The terminal box on top of a servo motor needs a removable cover that keeps coolant mist out (IP54) and lets an electrician reach 400 V terminals. The box's rim is 113.4 mm square outside and about 106 mm inside. Four round bare-metal pads, 7.5 mm across, stand 1 mm above it on a 100 mm square, each with an M4 thread. A strip of soft foam, 1.5 mm thick, is stuck to the cover and should end up 1 mm thick. The cover must be earthed through the box, and nothing may stand more than 20 mm above the pads. Air reaches 40 °C, and the box gets close to 100 °C; we build 400 motors a year.

The four pads already set how far the foam is squeezed, so the lid can be a flat plate with no rim or stops of its own. I make it 113 mm square with 6 mm corners, just inside the box's outline, so no edge catches a sleeve or holds coolant.

It is 2 mm of 5052 sheet. The holes are 4.5 mm, so the M4 screws find their threads even if the box is a little off. Each screw clamps metal on metal against its pad, which stops the lid and earths it; the paint is therefore masked off there.

With plate and screw heads it adds only 6 mm above the pads. A cast lid would look much the same but need a pattern and machining, while a laser cuts this one complete. The edges are tumbled before painting.

The part in OpenSCAD (millimetres):

```openscad
// Lid.

$fn = 96;

CLEAR_4 = 4.5;
LID_W = 113;
LID_T = 2;
LID_R = 6;
LID_HOLES = 100;
eps = 0.01;

module holes(side, d, start, end) {
    for (x = [-side / 2, side / 2], y = [-side / 2, side / 2])
        translate([x, y, start - eps])
            cylinder(d = d, h = end - start + 2 * eps);
}

difference() {
    linear_extrude(LID_T)
        offset(r = LID_R)
            square(LID_W - 2 * LID_R, center = true);
    holes(LID_HOLES, CLEAR_4, 0, LID_T);
}
```
